- Carries the tool's rotation through a robot's forearm, with the paint hoses running inside it.
- Measured from its rear end, which stands in a wheel's socket: 65.1 mm bore, 26 mm deep.
- At the front, a sleeve with two opposite tongues drives on. They are 11.92 mm wide and 10 mm long, and span 60 to 67 mm in diameter. The sleeve's shoulder is at 927.4 mm, and lengths may vary by 1 mm.
- Around it turns another tube with a 76 mm bore. A plastic ring, centred at 820 mm, rides on this tube and keeps the two apart.
- The hoses need a 60 mm bore.
- 93 N m peak, both ways, up to 111 rpm.
- Dry inside the arm; 300 a year.

A 60 mm bore inside a 65.1 mm socket leaves room for a 2 mm wall: 65 mm precision steel tube, 61 mm inside. Stock tube of this size may measure up to 65.3 mm outside, so the rear 26 mm is turned to 65 mm at most, to enter the socket. Torsion is mild. At 93 N m the shear stress is 93,000 / (2π × 31.5² × 2) = 7.5 MPa, and the whole length twists by 0.16°. S235 is enough.

The tube is sawn to 925.9 mm, so it ends 1.5 mm short of the sleeve's shoulder and never pushes on the wrist. Two notches, 12 mm wide and 15 mm deep, take the tongues. Their ends are round from the cutter, but the sides stay straight for 9 mm and the tongues enter only 8.5 mm. With the lengths 1 mm out, they enter 7.5 to 9.5 mm; at 9.5 mm the notch is still 11.96 mm wide. Each flank carries 1.5 kN on 8.5 × 2 mm, which is 87 MPa, or 98 MPa at 7.5 mm.

At the rear, three 5 mm cross holes, 13 mm from the end, pin the tube to its wheel. Three 3 mm holes at 820 mm take pins for the plastic ring, which can then swell without working loose.

CAD program (FreeCAD, mm):

```python
"""Tool tube. z runs forward along the forearm from the elbow; the tube's rear end is at z = 190."""

import math
import FreeCAD as App
import Part
from FreeCAD import Vector

FOREARM_LENGTH = 1250
WRIST_ANGLE, WRIST_OFFSET = 50, 72.2
WRIST_SPAN = WRIST_OFFSET / math.sin(math.radians(WRIST_ANGLE))
WRIST_X = FOREARM_LENGTH - WRIST_SPAN * math.cos(math.radians(WRIST_ANGLE))
TUBES = {"roll": (90, 250, 268), "bend": (80, 222, 229), "tool": (65, 190, 203)}  # diameter, rear end, cross pins
TAILS = {"roll": 80, "bend": 72, "tool": 72}  # where each tube meets its sleeve, behind the wrist's first corner
TUBE_WALL = 2
TONGUE = 12
NOTCH_LENGTH = 15
END_PLAY = 1.5
BUSHES = {"roll": 1060, "bend": 1030, "tool": 1000}
BUSH_LENGTH = 20
BUSH_PIN = 3
PIN_CLOCK = (0, 120, 240)  # the radial pins of each wheel and bush


def sin(angle):
    return math.sin(math.radians(angle))


def cos(angle):
    return math.cos(math.radians(angle))


def polar(radius, angle):
    return radius * cos(angle), radius * sin(angle)


def reamed(at, out, d, depth):
    return Part.makeCylinder(d / 2, depth + 1, at - out * depth, out)


def radial(kind, diameter, z, angles, *sizes):
    return [kind(Vector(*polar(diameter / 2, a), z), Vector(*polar(1, a), 0), *sizes) for a in angles]


def tube(d, wall, start, end, *features):
    outer = Part.makeCylinder(d / 2, end - start, Vector(0, 0, start))
    bore = Part.makeCylinder(d / 2 - wall, end - start + 2, Vector(0, 0, start - 1))
    return outer.cut([bore, *features])


def cross_pins(name, diameter, wall):
    return radial(reamed, diameter, TUBES[name][2], PIN_CLOCK, 5, wall + 0.3)


def tube_end(name):
    return WRIST_X - TAILS[name] - END_PLAY


def bush_pins(name, diameter, wall):
    """Three radial pins, pressed into the tube, hold and centre its bush, which slides on them as it grows with heat and damp."""
    return radial(reamed, diameter, BUSHES[name] + BUSH_LENGTH / 2, PIN_CLOCK, BUSH_PIN, wall + 0.1)


def tube_pins(name):
    return [*cross_pins(name, TUBES[name][0], TUBE_WALL), *bush_pins(name, TUBES[name][0], TUBE_WALL)]


def notch(d, end):
    """A round-bottomed notch across the tube, open at its front end."""
    r = TONGUE / 2
    bottom = end - NOTCH_LENGTH
    left, right = Vector(-d, -r, bottom + r), Vector(-d, r, bottom + r)
    sides = Part.makePolygon([left, Vector(-d, -r, end + 1), Vector(-d, r, end + 1), right])
    arc = Part.Arc(right, Vector(-d, 0, bottom), left).toShape()
    return Part.Face(Part.Wire([*sides.Edges, arc])).extrude(Vector(2 * d, 0, 0))


name = "tool"

d, rear, _ = TUBES[name]
drive = tube(d, TUBE_WALL, rear, tube_end(name), *tube_pins(name))
drive = drive.cut(notch(d, tube_end(name)))

result = drive
Part.show(result)
```
